In a door operator, a 14-tooth sprocket must run free on its shaft until a sliding sleeve couples it. Please design the hub that joins the two.

Datum is the hub's end towards the sleeve. The sleeve is 44 in diameter, with two 60° dogs that enter 5 deep. Leave them 60° of play, because they must drop in while turning. The sprocket plate is 3 thick with a 38.2 bore, and its middle is at 16. Its chain's side plates come in to radius 23.6. An oil-filled bush, 25.45 outside as sold and 15.9 long, is pressed inside. The shaft steps down from 21.9 to 19 at 5.3, and the bush runs on the thinner part. A thrust washer stands at 21.6.

The highest torque is 13 N m, with 0.45 kN of chain pull. Make 3,000 a year.

The sprocket is welded on, so the hub is S355 turned from bar and blackened.

The body is 44, like the sleeve, and clears the chain plates by 1.6. It ends at 14.5, where the sprocket rests against the shoulder. A 38 spigot carries on to 21.5, 4 past the plate, which gives the weld a seat and leaves 0.1 to the thrust washer.

Two 120° gaps, milled 5 deep, leave two 60° dogs with radial flanks. With the sleeve's dogs in them, 60° of play remains. Each dog takes 13 / (2 × 0.0173) = 375 N on about 46 mm², or 8 MPa, so steady load is no problem. The dogs are not hardened, and wear from engaging under way has to be tested.

The 25.4 bore goes right through. The bush is pressed in behind the dogs with 0.05 of interference. It sits from 5.5 to 21.4, which keeps it 0.2 off the shaft's shoulder and 0.1 inside the hub's far end.

The part in CadQuery (millimetres):

```python
"""First hub."""

from math import cos, radians, sin
import cadquery as cq

HUB_D = 44
SPIGOT = 38
HUB_CHAMFER = 0.5
DOG_DEPTH = 5
DOG_ANGLE = 60  # two dogs on the sleeve and two on the hub leave as much again of play, so they drop right in at full speed


def toward(start, length, angle):
    return start[0] + length * cos(radians(angle)), start[1] + length * sin(radians(angle))


def dog_gaps(depth):
    """The two gaps, toward +x and -x, that leave two dogs with radial flanks."""
    corners = [toward((0, 0), r, way * (90 - DOG_ANGLE / 2)) for r, way in ((5, -1), (60, -1), (60, 1), (5, 1))]
    gap = cq.Workplane("XY").polyline(corners).close().extrude(depth, both=True)
    return gap.mirror("YZ", union=True)


bore, steps = 25.4, [(HUB_D, 14.5), (SPIGOT, 7)]
(hub_d, hub_length), (spigot_d, spigot_length) = steps

result = (
    cq.Workplane("XY")
    .circle(hub_d / 2)
    .extrude(hub_length)
    .faces("<Z")
    .edges()
    .chamfer(HUB_CHAMFER)
    .faces(">Z")
    .workplane()
    .circle(spigot_d / 2)
    .extrude(spigot_length)
    .faces(">Z")
    .edges()
    .chamfer(HUB_CHAMFER)
    .faces(">Z")
    .workplane()
    .hole(bore)
    .cut(dog_gaps(DOG_DEPTH))
)
```
